An indicator's arm stands on a rocking lever, and your screw tilts that lever to zero the dial. Users turn it with finger and thumb, often with oily hands.

Heights are from the base's top face, lever level. The screw stands on a flat roller of 60 HRC at height 0. The lever's nose, 33.5 mm from its pivot, has an M3 × 0.5 thread from 2.4 to 6.4 mm, then a recess 5 mm across up to its top at 8.8 mm. Springs press the nose down with up to 280 N.

From level, the screw must go in 1 mm and then stop against the lever, whatever the user does. It must also back out 1.2 mm with the thread still engaged, and come right out for service. We build 4,000 stands a year, with one screw each.

The tip slides on hard steel under 280 N, so it is crowned to a 10 mm radius, which gives a contact pressure of about 1.9 GPa. That calls for a hard screw: 42CrMo4, turned in one piece from 20 mm bar, hardened and blackened.

A collar, 4.9 mm across and 2 mm long, is the stop. Its underside is 7.4 mm above the tip, so it meets the recess's floor at 6.4 mm after exactly 1 mm. The thread ends in a relief below the collar, 0.9 mm wide and 2.3 mm across. The 280 N goes from the lever's thread straight down to the tip, so the relief is pulled only when the collar is tightened on its seat; turning the screw twists it too.

The thread starts 1.2 mm above the tip, so it still fills the lever's thread when backed out by 1.2 mm.

The head is 19 mm across with a straight knurl for oily fingers. A tenth of a turn moves the lever's nose by 0.05 mm.

The part in CadQuery (millimetres):

```python
"""Fine screw; z = 0 is the hub's underside, and the tip, which stands at the brief's height 0, is at z = -15."""

from math import pi, sqrt
import cadquery as cq

EDGE, RELIEF = 0.4, {0.5: 0.9, 0.75: 0.9, 1: 1.3}  # edge break; width of a thread's relief by its pitch
KNURL_PITCH, KNURL_DEPTH = 1.2, 0.35  # straight knurl, DIN 82 RAA
HUB_BLEND = 1  # under the head
CROWN_R = 10  # the tip: 1.9 GPa on the roller at 280 N
STOP_D = 4.9
STOP_L = 2
STOP_Z = 6.4
STOP_GAP = 1


class FINE:
    d, pitch, length = 3, 0.5, 15
    thread = STOP_Z + STOP_GAP
    tip = 1.2
    hub_d, hub_h = 8.5, 2
    head_d, head_h = 19, 2.7


def core(d, pitch):
    """Radius of a thread's relief."""
    return d / 2 - 0.7 * pitch


def crown(s, x):
    """Point of a screw's crown at the radius x."""
    return x, CROWN_R - sqrt(CROWN_R ** 2 - x * x) - s.length


def thumbscrew(s):
    r = core(s.d, s.pitch)
    shank = (
        cq.Workplane("XZ")
        .moveTo(0, -s.length)
        .threePointArc(crown(s, r / 2), crown(s, r))
        .lineTo(s.d / 2, s.tip - s.length)
        .lineTo(s.d / 2, 0)
        .lineTo(0, 0)
        .close()
        .revolve(360, (0, 0, 0), (0, 1, 0))
    )
    hub = cq.Workplane("XY").circle(s.hub_d / 2).extrude(s.hub_h)
    head = (
        cq.Workplane("XY", origin=(0, 0, s.hub_h))
        .circle(s.head_d / 2)
        .extrude(s.head_h)
        .edges("%CIRCLE")
        .chamfer(EDGE)
    )
    under_head = cq.selectors.BoxSelector(
        (-s.hub_d, -s.hub_d, s.hub_h / 2),
        (s.hub_d, s.hub_d, s.hub_h + EDGE),
        boundingbox=True,
    )
    knurl = (
        cq.Workplane("XY", origin=(0, 0, s.hub_h))
        .polarArray(s.head_d / 2, 0, 360, round(pi * s.head_d / KNURL_PITCH))
        .polygon(4, 2 * KNURL_DEPTH)
        .extrude(s.head_h)
    )
    return shank.union(hub).union(head).edges(under_head).fillet(HUB_BLEND).cut(knurl)


thread_end = cq.Workplane("XY", origin=(0, 0, FINE.thread - FINE.length))
relief = (
    thread_end
    .circle(STOP_D / 2)
    .circle(core(FINE.d, FINE.pitch))
    .extrude(-RELIEF[FINE.pitch])
)
stop = thread_end.circle(STOP_D / 2).extrude(STOP_L)

result = thumbscrew(FINE).cut(relief).union(stop)
```
